A servo drives a 46-tooth pulley at 2 : 1 through this smaller one. Distances are from the motor's flange face.

- Motor shaft: 19 x 40 mm, key 6 x 6 x 20 centred at 28, M5 thread in its end. Peak 7.16 N m, up to 3,600 rpm.
- Belt: AT5, 30 mm wide, middle at 29.5, with 1 mm of play each side. Only this pulley guides it.
- On the motor side, a sheet-steel ring, 42 mm outside, 30 mm bore and 1 mm thick, is to be fixed for good.
- On the outer side, a loose flange with a 22 mm boss, 3.3 mm long, is held by the shaft's M5 screw. With it off, the belt must slide straight on.
- The pulley must not creep on the shaft in either direction.
- Yearly quantity: 300.

Half of 46 is 23 teeth, 35.4 mm over the tips. The face is 32 mm wide for the belt and its play. I turn the pulley from hobbed 6061-T6 bar and broach the keyway through.

The bore is 18.96 mm, a press fit on the 19 mm shaft. The shaft enters 26.5 mm and stops against a web 2.5 mm thick, which fixes the pulley's place. The web's 14 mm hole lets a stud in the M5 thread draw the pulley on. The key alone would press with about 22 MPa at peak, and at least 3.8 mm of metal remain between its slot and the tooth roots.

On the motor side, a 1 mm rim is rolled over the steel ring. The outer side has no rim, only a 22.5 mm seat, 3 mm deep, for the loose flange's boss, so nothing there stops the belt.

The part in FreeCAD (millimetres):

```python
"""Motor pulley. z = 0 is the belt's middle, 29.5 from the motor's flange face; +z faces the motor, and has the rolled flange. Tight and keyed, it is oiled and drawn on by a stud in the shaft's thread until its web seats."""

from math import pi, radians, tan
import FreeCAD as App
import Part
from FreeCAD import Vector

PITCH = 5
CORD = 0.61
TOOTH_H, TOOTH_TIP, FLANK = 1.2, 2.5, 25
MODULE, TOOTH_BASE = PITCH / pi, TOOTH_TIP + 2 * TOOTH_H * tan(radians(FLANK))
MOTOR_TEETH = 23
SHORT_W = 30
SIDE_PLAY = 1
SHORT_FACE = SHORT_W + 2 * SIDE_PLAY
FLANGE_T = 1
MOTOR_FLANGE = (42, 30)
RIM_T = 1
BEAD = 0.5
MOTOR_BORE, MOTOR_WEB = 18.96, (14, 2.5)  # 19 R7, and the bore and thickness of the web that seats on the shaft's end
LEAD_IN = 0.5
BLOCK_W = 78
MOTOR_KEY = (6, 3.5, 2.8)
WASHER_D = 22
PLATE_T = 16
PLATE_RECESS = 4
SHORT_Y = BLOCK_W / 2 + PLATE_T - PLATE_RECESS + 1.5 + SHORT_FACE / 2
MOTOR_SHAFT = (19, 40)
MOTOR_HUB = BLOCK_W / 2 + MOTOR_SHAFT[1] - SHORT_Y + SHORT_FACE / 2  # how deep the motor's shaft lies in its pulley


def turn(profile):
    """Revolves an outline of (radius, z) about the z axis."""
    points = [Vector(r, 0, z) for r, z in profile]
    section = Part.Face(Part.makePolygon(points + points[:1]))
    return section.revolve(Vector(0, 0, 0), Vector(0, 0, 1), 360)


def tip_radius(teeth):
    return teeth * MODULE / 2 - CORD


def cut_teeth(pulley, teeth, face):
    """Grooves for an AT5 belt, the first on +x."""
    tip = tip_radius(teeth)
    side = [(tip - TOOTH_H, TOOTH_TIP / 2), (tip, TOOTH_BASE / 2), (tip + 1, TOOTH_BASE / 2)]
    points = [Vector(x, -y, -face / 2) for x, y in side] + [Vector(x, y, -face / 2) for x, y in reversed(side)]
    groove = Part.Face(Part.makePolygon(points + points[:1])).extrude(Vector(0, 0, face))
    grooves = [groove.rotated(Vector(0, 0, 0), Vector(0, 0, 1), i * 360 / teeth) for i in range(teeth)]
    return pulley.cut(grooves)


def hub_keyway(pulley, bore, key, start, end):
    return pulley.cut(Part.makeBox(bore / 2 + key[2], key[0], end - start, Vector(0, -key[0] / 2, start)))


def rim(flange, face):
    """The thin rim that carries a flange, from its inner root outward; it is rolled over the flange."""
    out, inside, z = flange[1] / 2, flange[1] / 2 - RIM_T, face / 2
    return [(inside, z), (inside, z + FLANGE_T + BEAD), (out + BEAD, z + FLANGE_T + BEAD), (out + BEAD, z + FLANGE_T), (out, z + FLANGE_T), (out, z)]


def flanged_pulley(teeth, face, flange, upper, lower):
    """upper, lower: the bore's outline from each face inward, as (radius, depth)."""
    up, down = [[(r, face / 2 - depth) for r, depth in reversed(bore)] + edge + [(tip_radius(teeth), face / 2)]
                for bore, edge in ((upper, rim(flange, face)), (lower, []))]
    return cut_teeth(turn(up + [(r, -z) for r, z in reversed(down)]), teeth, face)


def stepped_bore(d, depth, beyond):
    return [(d / 2 + LEAD_IN, 0), (d / 2, LEAD_IN), (d / 2, depth), (beyond / 2, depth)]


MOTOR_SEAT = stepped_bore(MOTOR_BORE, MOTOR_HUB, MOTOR_WEB[0])
WASHER_SEAT = stepped_bore(WASHER_D + 0.5, SHORT_FACE - MOTOR_HUB - MOTOR_WEB[1], MOTOR_WEB[0])

pulley = flanged_pulley(MOTOR_TEETH, SHORT_FACE, MOTOR_FLANGE, MOTOR_SEAT, WASHER_SEAT)
pulley = hub_keyway(pulley, MOTOR_SHAFT[0], MOTOR_KEY, -SHORT_FACE / 2, SHORT_FACE / 2)

result = pulley
Part.show(result)
```
